Shin and boot of a toy robot's left leg are closed by two halves; this is the inner one. Datum: the floor below the knee, on the plane between the halves. Positions are mm to the rear/up.

- The thigh turns on a 3 mm pin, 32 mm long, at 0/96. Its side is 12 mm inward.
- A link, 3.8 mm thick, hangs on a 3 mm pin, 28 mm long, at 10.5/90.
- The gearbox has its side face 9.2 mm inward, with 3 mm pegs at 0/14 and 7.6/56 that stand out 3 mm. It reaches down to 2.6 mm.
- A roller, 12 mm across and 14 mm wide, turns on a 2 mm pin, 45 mm long, at −39/6.
- The outer half has 5 mm bosses at −10/60, −29/9.5, 27.6/25.5 and 14/78, their tips 8, 10, 6 and 5 mm outward. Its edge has a rebate on the inside, 0.7 mm deep.
- A knee pad's fin, 2 mm thick, comes in between the halves at the front, from 68.4 to 87.6 mm up. It hangs on two 3 mm pegs of the outer half, at −17.2/72 and −17.2/84, which reach 2.5 mm inward.
- The plane between the legs is 36 mm inward.
- Tipping back over the wheel at 21/0 must be caught early.
- Loads: 20 N sideways at 10 mm height; 27 N down the leg.
- Smooth floors; 100,000 a year.

No joint is needed between shin and boot, so they are one moulding. ABS suits a shell that is knocked and dropped, and moulding gives it all its supports at once.

- Knee: a post starts 12.3 mm inward, 0.3 mm from the thigh, and grips 3.7 mm of the pin. The side load makes 1.7 N m here. Over 28 mm between the two halves that is about 61 N, or 5.5 MPa in the bore.
- Gearbox: two bosses with 3.2 mm holes take its pegs and stop 0.05 mm from its face, so it has little room to move sideways.
- Roller: a rib carries the pin. Its hole narrows from 2.3 mm beside the roller to 2 mm at the pin's end and holds the pin only there, so the pin spans about 44 mm. Of the 27 N the roller takes 21/60, or 9.5 N, which bends a steel pin about 0.1 mm; after 0.14 mm the rib's near end would stop it.
- Sole: it runs 2 mm above the floor, with openings for gearbox and roller. A skid at the heel is 1.3 mm up and 36 mm back, and touches after about 5° of tipping.

The ankle disc reaches 30 mm inward, 6 mm short of the plane between the legs. The four screw wells open on this side, which the other leg hides.

CAD program (CadQuery, mm):

```python
"""Left inner shin.

The numbers below count x to the rear, y up from the floor and z inward from the plane between the halves.
The last step mirrors the piece, so that in the result x points forward.
"""

import math
import cadquery as cq

WALL = 1.6
SEAM = 0.1  # the outer edge of each half stands back from the parting by this, and shows as a line
LIP_H, LIP_PLAY = 0.7, 0.1  # the half with the screw wells reaches this far past the parting, and seats in a rebate of the other
DRAFT, PIN_DRAFT, BORE_DRAFT = 1.5, 0.75, 0.55
PLAY = 0.2  # between moulded faces that run
BOSS_D, CLEAR_D = 5, 2.5
WELL_D, WELL_BORE, WELL_FLOOR, WELL_CUP = 7.4, 5, 1.6, 1  # the cup at a well's end locates the boss
LINE_W, LINE_DEEP = 1, 0.5  # panel lines
KNEE_Z = 96
LINK_BACK, LINK_DOWN = 10.5, 6  # the link lies behind and below the thigh's own pivots
EYE_D = 6.2
KNEE_DISC_R = 10.7
KNEE_IN = 12.3
KNEE_OUT = 18.6
PIN_D = 3
PIN_BORE = 3.2
KNEE_PIN_L = 32
LINK_T = 3.8
SHIN_ROWS = [(37, -21.5, 26.5, 21.5), (43, -23, 28, 24.3), (52, -23, 28, 25), (67.5, -21.5, 26, 24.2), (81, -19.5, 22.5, 21.8), (89, -18, 20.3, 19.2), (95, -16, 18, 16.3)]
BOOT_ROWS = [(2, -51.5, 36.5, 27.4), (6, -52.5, 37.5, 28), (14, -52, 37.5, 27.7), (20, -49.5, 36.5, 27), (25, -43.5, 35, 26.2), (32, -32, 33, 25.2), (38, -22, 29.5, 23.5), (46, -10, 20, 17)]
SHIN_FULL, BOOT_FULL = 2.8, 4.6
SHIN_TOP = [(-30, 90), (-9, 93.6), (9, 93.6), (30, 91.5)]
ANKLE_AT, ANKLE_R, ANKLE_OUT = (5, 35.5), 17, 30
TAB_ROWS = [(24, -39.5, -15, 9.5), (30.5, -38.3, -15, 10.6), (39, -27.5, -10, 13.6), (48.5, -25.3, -10, 9.8), (52, -21.5, -10, 9.2)]
INSTEP, INSTEP_H = [(-50, 27), (-39, 20), (-6, 27.5), (-6, 42), (-30, 42)], 1.1
TOE_LINE = [(-47, 17.5), (-41, 11), (-24, 13.5), (-6, 21.5)]
KNEE_PAD_ROWS = [(62.4, 5.8, 2.6), (66, 7.6, 4.2), (82, 10.2, 5), (89, 11, 5), (97.2, 6.8, 2.8)]  # height, half width, depth
PLINTH = -22.4
KNEE_PAD_PEGS, FIN_EDGE = [72, 84], 3.6
HEEL_SKID, SKID_HALF = (33.6, 35.8, 1.3, 3), 6  # it catches the robot when that rocks back; play and the tyre's give take 0.5 of its height
SHIN_SCREWS = [(-10, 60, 8), (-29, 9.5, 10), (27.6, 25.5, 6), (14, 78, 5)]
WHEEL_AT = (21, 11)
IDLER_AT = (-39, 6)
IDLER_W = 14
SHAFT_BORE = 2.15
GEARBOX_HALF = 9.2
GEARBOX_PEGS = [(0, 14), (7.6, 56)]


def tan(degrees):
    return math.tan(math.radians(degrees))


def polar(at, r, degrees):
    return at[0] + r * math.cos(math.radians(degrees)), at[1] + r * math.sin(math.radians(degrees))


def rect(x0, x1, y0, y1):
    return [(x0, y0), (x1, y0), (x1, y1), (x0, y1)]


def outline(points, z, inset=0, r=0):
    """A closed wire at height z, moved inward by inset."""
    following = [*points[1:], points[0]]
    turn = math.copysign(1, sum(a[0] * b[1] - a[1] * b[0] for a, b in zip(points, following)))
    corners = []
    for before, here, after in zip([points[-1], *points[:-1]], points, following):
        a = (cq.Vector(*here) - cq.Vector(*before)).normalized()
        b = (cq.Vector(*after) - cq.Vector(*here)).normalized()
        mitre = cq.Vector(0, 0, turn).cross(a + b) * (1 / (1 + a.dot(b)))
        corners.append(cq.Vector(here[0], here[1], z) + mitre * inset)
    wire = cq.Wire.makePolygon(corners, close=True)
    return wire.fillet2D(r - inset, wire.Vertices()) if r else wire


def pad(points, z0, z1, inset=0, draft=1.0, r=0):
    """The outline at z0, drawn to z1 and narrowing by the draft."""
    return cq.Solid.makeLoft([outline(points, z, inset + abs(z - z0) * tan(draft), r) for z in (z0, z1)], True)


def post(at, tip, root, d, draft=PIN_DRAFT):
    """A round post or core pin along z: d across at its tip, thickening toward its root."""
    length = abs(root - tip)
    return cq.Solid.makeCone(d / 2, d / 2 + length * tan(draft), length, cq.Vector(at[0], at[1], tip), cq.Vector(0, 0, math.copysign(1, root - tip)))


def rib(points, tip, root):
    """A rib along z: the outline at its tip, thickening toward its root."""
    return pad(points, tip, root, draft=-PIN_DRAFT)


def box(x0, x1, y0, y1, z0, z1):
    return cq.Solid.makeBox(x1 - x0, y1 - y0, z1 - z0, cq.Vector(x0, y0, z0))


def turned(profile, at=(0, 0), z=0):
    """A solid of revolution from (radius, place along the axis)."""
    return cq.Workplane("XZ").polyline(profile).close().revolve(360, (0, 0, 0), (0, 1, 0)).translate((at[0], at[1], z)).val()


def stroke(points, width):
    """The outline of a line of that width through the points."""
    ways = [(cq.Vector(*b) - cq.Vector(*a)).normalized() for a, b in zip(points, points[1:])]
    sides = [cq.Vector(0, 0, 1).cross(a + b) * (width / 2 / (1 + a.dot(b))) for a, b in zip([ways[0], *ways], [*ways, ways[-1]])]
    return [(p[0] + k * s.x, p[1] + k * s.y) for k in (1, -1) for p, s in list(zip(points, sides))[::k]]


def floor_of(inset):
    """A half body starts at the seam; the room inside it reaches past the parting."""
    return -LIP_H if inset > 0 else SEAM


def layer(body, top):
    """What lies between the seam and that height."""
    return body.intersect(box(-100, 100, -100, 300, SEAM, top))


def lip(body, core):
    """What fills the rebate in that body, turned over; it is hollowed together with its shell."""
    return layer(body, LIP_H + 2 * SEAM).intersect(core).mirror("XY", (0, 0, SEAM))


def smoothed(rows, steps=24):
    """Many rows on curves that pass through the given ones and never overshoot them."""
    spans = [math.hypot(b[0] - a[0], max(abs(v - u) for u, v in zip(a[1:4], b[1:4]))) for a, b in zip(rows, rows[1:])]
    rates = [[(v - u) / h for u, v in zip(a, b)] for a, b, h in zip(rows, rows[1:], spans)]
    slopes = [rates[0], *([2 * p * q / (p + q) if p * q > 0 else 0 for p, q in zip(a, b)] for a, b in zip(rates, rates[1:])), rates[-1]]
    fine = []
    for k, h in enumerate(spans):
        for t in (i / steps for i in range(steps)):
            fine.append([(1 + 2 * t) * (1 - t) ** 2 * a + t * (1 - t) ** 2 * h * p + t * t * (3 - 2 * t) * b + t * t * (t - 1) * h * q
                         for a, b, p, q in zip(rows[k], rows[k + 1], slopes[k], slopes[k + 1])])
    return [*fine, list(rows[-1])]


def row_at(rows, y):
    a, b = next(((a, b) for a, b in zip(rows, rows[1:]) if y <= b[0]), rows[-2:])
    return [u + (v - u) * (y - a[0]) / (b[0] - a[0]) for u, v in zip(a, b)]


def inset_row(rows, y, inset):
    """The row at y, with both sides and the depth moved in square to the surface."""
    near = [(row_at(rows, y + inset * math.sin(k * math.pi / 24)), inset * math.cos(k * math.pi / 24)) for k in range(-11, 12)]
    least, most = (min, max) if inset >= 0 else (max, min)
    return [y, most(r[1] + e for r, e in near), least(r[2] - e for r, e in near), least(r[3] - e for r, e in near), *row_at(rows, y)[4:]]


def lofted(rows, sections, ruled):
    """Lofts the sections (x, z) of the rows; they lean toward the middle, so that both ends have draft."""
    middle, lean = (rows[0][0] + rows[-1][0]) / 2, 2 * tan(1) / (rows[-1][0] - rows[0][0])
    wires = []
    for row, section in zip(rows, sections):
        points = [cq.Vector(x, row[0] + (middle - row[0]) * lean * z, z) for x, z in section]
        if ruled:
            wires.append(cq.Wire.makePolygon(points, close=True))
        else:
            curve = cq.Edge.makeSpline(points, parameters=[float(i) for i in range(len(points))])
            wires.append(cq.Wire.assembleEdges([curve, cq.Edge.makeLine(points[-1], points[0])]))
    return cq.Solid.makeLoft(wires, ruled)


def sculpt(rows, full, inset=0, open_ends=(False, False), count=14):
    """A smooth half body through rows (y, x0, x1, depth). full: 2 is an ellipse, 6 nearly square. An open end lets the room run out."""
    fine, floor = smoothed(rows), floor_of(inset)
    y0, y1 = rows[0][0] + (-inset if open_ends[0] else inset), rows[-1][0] - (-inset if open_ends[1] else inset)
    dense = [inset_row(fine, y0 + (y1 - y0) * k / 120, inset) for k in range(121)]
    runs = [0]
    for a, b in zip(dense, dense[1:]):
        runs.append(runs[-1] + math.hypot(b[0] - a[0], max(abs(v - u) for u, v in zip(a[1:], b[1:]))))
    rows = [row_at([[s, *row] for s, row in zip(runs, dense)], runs[-1] * k / (count - 1))[1:] for k in range(count)]
    sections = []
    for k, (y, x0, x1, depth) in enumerate(rows):
        a, b = rows[max(k - 1, 0)], rows[min(k + 1, count - 1)]
        steep = min(math.hypot(1, max(abs(b[1] - a[1]), abs(b[2] - a[2])) / (b[0] - a[0])), 4)
        section = []
        for c, s in (polar((0, 0), 1, 180 * i / 16) for i in range(17)):
            reach = (abs(c) ** full + abs(s) ** full) ** (-1 / full)
            rise = (depth - floor) * s * reach
            section.append(((x0 + x1) / 2 + ((x1 - x0) / 2 - tan(DRAFT) * steep * (rise + floor)) * c * reach, floor + rise))
        sections.append(section)
    return lofted(rows, sections, False)


def facets(rows, inset=0):
    """A half body with flat faces through rows (y, x0, x1, depth, bevel across, bevel in depth)."""
    floor = floor_of(inset)
    y0, y1 = rows[0][0] + inset, rows[-1][0] - inset
    rows = [inset_row(rows, y, inset) for y in (y0, *(r[0] for r in rows[1:-1] if y0 + 1 < r[0] < y1 - 1), y1)]
    sections = []
    for y, x0, x1, depth, across, along in rows:
        across, along = (v * max(1 - 0.6 * inset / min(across, along), 0.3) for v in (across, along))
        lean = (depth - along - floor) * tan(DRAFT)
        sections.append([(x1, floor), (x1 - lean, depth - along), (x1 - lean - across, depth), (x0 + lean + across, depth), (x0 + lean, depth - along), (x0, floor)])
    return lofted(rows, sections, True)


def recess(body, points, deep=LINE_DEEP, start=5):
    """What is cut away for a sunk panel or a panel line."""
    return pad(points, start, 40, draft=0).cut(body.moved(cq.Location((0, 0, -deep))))


def boss(at, tip, d, pilot):
    """A boss that stands on a shell's inside and is cored down to its wall, with a lead-in."""
    return turned([(pilot / 2 + 0.25, 0), (d / 2 - 0.3, 0), (d / 2, 0.3), (d / 2 + 40 * tan(PIN_DRAFT), 40), (pilot / 2 - 40 * tan(BORE_DRAFT), 40), (pilot / 2, 0.3)], at, tip)


def well(screw):
    """The body of a screw well; it reaches past the parting to its boss."""
    place = cq.Location((screw[0], screw[1], 0), (0, 0, 1), 180.0 if screw[0] < 0 else 0.0)
    return post((0, 0), -screw[2] - WELL_CUP, 40, WELL_D).moved(place)


def well_end(screw):
    return well(screw).intersect(box(screw[0] - 9, screw[0] + 9, screw[1] - 9, screw[1] + 9, -20, 1))


def well_bore(screw):
    """The driver's way in, the screw's hole, and the cup that takes the boss."""
    cup = BOSS_D / 2 + 0.1
    return turned([(0, -WELL_CUP - 1), (cup, -WELL_CUP - 1), (cup, 0), (CLEAR_D / 2, 0), (CLEAR_D / 2, WELL_FLOOR), (WELL_BORE / 2, WELL_FLOOR),
                   (WELL_BORE / 2 + 50 * tan(PIN_DRAFT), 50), (0, 50)], screw, -screw[2])


KNEE = (0, KNEE_Z)
KNEE_LINK_AT = (LINK_BACK, KNEE_Z - LINK_DOWN)


def boot(inset=0):
    return sculpt(BOOT_ROWS, BOOT_FULL, inset, count=18)


def shin_form(inset=0):
    floor, front = floor_of(inset), PLINTH + 0.1
    plinth = facets([(y, front, -6, x + 0.2, 0.5, 0.5) for y, x, _ in KNEE_PAD_ROWS], inset)
    upper = sculpt(SHIN_ROWS, SHIN_FULL, inset, (False, True)).fuse(plinth)
    r, out = ANKLE_R - inset, ANKLE_OUT - inset
    dish = ANKLE_R / 2 + inset / 2
    ankle = turned([(0, floor), (r, floor), (r - 0.6, out - 3), (r - 3.6, out), (dish + 0.3, out), (dish, out - LINE_DEEP), (0, out - LINE_DEEP)], ANKLE_AT)
    if not inset:
        top = pad([*SHIN_TOP, (SHIN_TOP[-1][0], 110), (SHIN_TOP[0][0], 110)], -1, 30, draft=0)
        knee = turned([(0, KNEE_IN + 2.6), (KNEE_DISC_R, KNEE_IN + 2.6), (KNEE_DISC_R - 0.1, KNEE_OUT - 1.4), (KNEE_DISC_R - 1.6, KNEE_OUT), (0, KNEE_OUT)], KNEE)
        upper = upper.cut(top).fuse(knee)
    instep = boot(inset - INSTEP_H).intersect(pad(INSTEP, -2, 40, inset))
    return upper.fuse(boot(inset), instep, ankle, facets([(*row, 1.2, 1.2) for row in TAB_ROWS], inset))


def shin_notches():
    """Openings along the parting: for gearbox and wheel, for the idler, and for the knee pad's fin."""
    return [pad(rect(WHEEL_AT[0] - 9.4, WHEEL_AT[0] + 9.4, 0, 6), -1, GEARBOX_HALF + 0.4),
            pad(rect(IDLER_AT[0] - 6.6, IDLER_AT[0] + 6.6, 0, 6), -1, IDLER_W / 2 + PLAY),
            pad(rect(PLINTH - 1, PLINTH + 3, KNEE_PAD_PEGS[0] - FIN_EDGE - PLAY, KNEE_PAD_PEGS[1] + FIN_EDGE + PLAY), -1, 1.15)]


def bore(at, z0, z1, d):
    """A blind hole with a lead-in at its open end."""
    return turned([(0, z0), (d / 2 + 0.15, z0), (d / 2, z0 + 0.3), (d / 2, z1), (0, z1)], at)


def shin():
    """Shin and boot are one moulding, with the sole."""
    form = shin_form()
    skid = pad(rect(*HEEL_SKID), SEAM, SKID_HALF, r=0.6)
    half = cq.Workplane(obj=form.fuse(skid, lip(form, shin_form((WALL + LIP_PLAY) / 2)))).clean()
    half = half.cut(recess(boot(), stroke(TOE_LINE, LINE_W), start=12))

    inside = [boss(KNEE_LINK_AT, LINK_T / 2 + PLAY, EYE_D - 0.4, PIN_BORE), *[boss(peg, GEARBOX_HALF + 0.05, EYE_D, PIN_BORE) for peg in GEARBOX_PEGS]]  # the first one's taper grips the link pin's end
    idler = rib(rect(IDLER_AT[0] - 2.3, IDLER_AT[0] + 2.3, 2.8, IDLER_AT[1] + 2.2), IDLER_W / 2 + PLAY + 0.05, 40)
    inside.append(idler.cut(post(IDLER_AT, 30, 0, SHAFT_BORE - 0.3, BORE_DRAFT)))
    inside += [well(screw) for screw in SHIN_SCREWS]
    half = half.cut(shin_form(WALL).cut(*inside))

    half = half.union(post(KNEE, KNEE_IN, KNEE_OUT - 1, EYE_D))
    for screw in SHIN_SCREWS:
        half = half.union(well_end(screw))
    for screw in SHIN_SCREWS:
        half = half.cut(well_bore(screw))
    half = half.cut(bore(KNEE, KNEE_IN, KNEE_PIN_L / 2 + PLAY, PIN_D))  # the knee pin is a push fit
    for notch in shin_notches():
        half = half.cut(notch)
    return half


piece = shin()

result = piece.mirror("YZ")
```
